Two 50 W servos lie across a robot's forearm, each held by one of these parts, which must also let its belt be tensioned along x. From the motor's axis, the motor has a 40 mm square face, a 30 mm pilot and two M4 clearance holes on a 46 mm circle at 45° and 225°; the forearm is open to y = ±22 and has M3 threads at (10, ±26) and (−21, ±26), while bosses of the cover, some 13 mm across, can stand at (−7.5, ±32) or (25, ±32). A power plug 14 mm wide sits on the motor's side at x = −20 and must be drawn outwards and then up past the part; the belt pulls with 15 N at peak torque, the space is dry, and 800 are needed yearly.

With 15 N of belt pull, the thread depth for the motor screws sets the thickness. Mild steel of 4.76 mm gives M4 threads 1.2 diameters long, tapped right through. The plate is laser cut and zinc plated.

The body is 44 × 44 mm round a 30.3 mm hole that clears the pilot. Four ears, 11.5 mm wide, reach out to y = ±30.5 for the fixing screws. A plain rectangle of that height would run into the cover's bosses, which stand between the ears or beside them.

The ears have slots along x, 3.4 mm wide with 2.4 mm between end centres, so the motor slides ±1.2 mm to tension its belt.

On the plug's side an 18 mm wide notch runs in to x = −20. The plug passes through it with the motor in place, and 4.85 mm of steel remains between notch and pilot hole. Outer corners have a 2 mm radius.

The part in FreeCAD (millimetres):

```python
"""Wrist motor plate."""

import math
import FreeCAD as App
import Part
from FreeCAD import Vector

Z = Vector(0, 0, 1)
PLATE = 4.76
CLEARANCE = {3: 3.4, 4: 4.5, 5: 5.5, 6: 6.6, 8: 9}


def polar(circle, count, start):
    turns = [math.radians(start + 360 * k / count) for k in range(count)]
    return tuple((circle / 2 * math.cos(t), circle / 2 * math.sin(t)) for t in turns)


def corners(u, v):
    return [(u, v), (-u, v), (-u, -v), (u, -v)]


class MOTOR_50:
    """An AC servo with brake and absolute encoder. Its mounting face is z = 0, its shaft up."""
    frame = 40
    pilot = 30
    bolts = polar(46, 2, 45)
    thread = 4


POWER_PLUG = (14, 18, 10)
SLOT_TRAVEL = 4
WRIST_PLATE = (44, 44)
WRIST_EAR = 4.5
WRIST_SLOTS = [(u - 5.5, v) for u, v in corners(15.5, 26)]


def block(x, y, length, width):
    """A piece of the plate, centred on (x, y)."""
    return Part.makeBox(length, width, PLATE, Vector(x - length / 2, y - width / 2, 0))


def hole(x, y, d):
    return Part.makeCylinder(d / 2, PLATE + 2, Vector(x, y, -1))


def slot(x, y, travel, d):
    """A slot along x, `travel` between the centres of its ends."""
    a, r, z = travel / 2, d / 2, -1
    wire = Part.Wire([
        Part.makeLine(Vector(x - a, y - r, z), Vector(x + a, y - r, z)),
        Part.Arc(Vector(x + a, y - r, z), Vector(x + a + r, y, z), Vector(x + a, y + r, z)).toShape(),
        Part.makeLine(Vector(x + a, y + r, z), Vector(x - a, y + r, z)),
        Part.Arc(Vector(x - a, y + r, z), Vector(x - a - r, y, z), Vector(x - a, y - r, z)).toShape(),
    ])
    return Part.Face(wire).extrude(Z * (PLATE + 2))


def slotted(outline, motor, slots, size):
    """A motor plate: the pilot's hole, and slots in which the motor slides to tension its belt."""
    tools = [hole(0, 0, motor.pilot + 0.3)]
    tools += [slot(u, v, SLOT_TRAVEL * size / 5, CLEARANCE[size]) for u, v in slots]
    return outline.cut(tools)


def wrist_plate_outline():
    ears = [block(u, 0, 2 * WRIST_EAR + 2.5, 2 * (WRIST_SLOTS[0][1] + WRIST_EAR)) for u, v in WRIST_SLOTS[:2]]
    shape = block(0, 0, *WRIST_PLATE).multiFuse(ears)
    # the way in for the power plug
    shape = shape.cut(block(-MOTOR_50.frame / 2 - POWER_PLUG[0] / 2, 0, *POWER_PLUG[:2])).removeSplitter()
    upright = [e for e in shape.Edges if e.BoundBox.ZLength > PLATE / 2]
    shape = shape.makeFillet(2, upright)
    return slotted(shape, MOTOR_50, WRIST_SLOTS, 3)


result = wrist_plate_outline().cut([hole(u, v, MOTOR_50.thread) for u, v in MOTOR_50.bolts])
Part.show(result)
```
